Between a 240 V heating pack and the earthed aluminium slot that clamps it there must be insulation that stands 1,500 V for 60 s and still lets out 10 W, half through each of two 24 x 10 mm faces, for a drop of no more than 30 K. The pack is 3.1 x 12.0 mm in section with 0.3 mm corner radii; measured along it from the chip's centre, live metal runs from -12 to +18 mm, the slot's mouth is at -17 mm, and an earthed lug begins at +22.5 mm. Creepage from live metal has to be 3 mm or more, the slot is 12.7 mm high, the chip reaches 130 °C under a steady clamping force of about 110 N, and 40,000 packs are built a year.

Heat wants the film thin and the voltage test wants it sound, so I wind three turns of 0.05 mm self-adhesive polyimide tape. A pinhole in one turn is then covered by the others. Polyimide holds its strength at 130 °C.

The wall is 0.15 mm. With 5 W through each face the drop is 5 x 0.00015 / (0.12 x 0.00024) = 26 K; a fourth turn would take it to 35 K, over the limit.

The wrap is 38 mm long, from -16 to +22 mm, so it passes live metal by 4 mm at each end and stays clear of the lug. Outside it measures 3.4 x 12.3 mm, which leaves 0.2 mm above and below in the slot.

CAD program (CadQuery, mm):

```python
"""Insulating wrap. Z runs along the pack toward the lug, from the wrap's middle, which lies at +3 mm from the chip's centre."""

import cadquery as cq

CHIP_T = 2.5
FRAME_W = 12
PLATE_T = 0.3
WRAP_L = 38
WRAP_T = 0.15
WRAP_R = 0.3
PLATE_X = CHIP_T / 2 + PLATE_T
PACK_T = 2 * (PLATE_X + WRAP_T)
SLOT_R = WRAP_R + WRAP_T

bore = cq.Workplane("XY").box(2 * PLATE_X, FRAME_W, WRAP_L).edges("|Z").fillet(WRAP_R)

result = (
    cq.Workplane("XY")
    .box(PACK_T, FRAME_W + 2 * WRAP_T, WRAP_L)
    .edges("|Z")
    .fillet(SLOT_R)
    .cut(bore)
)
```
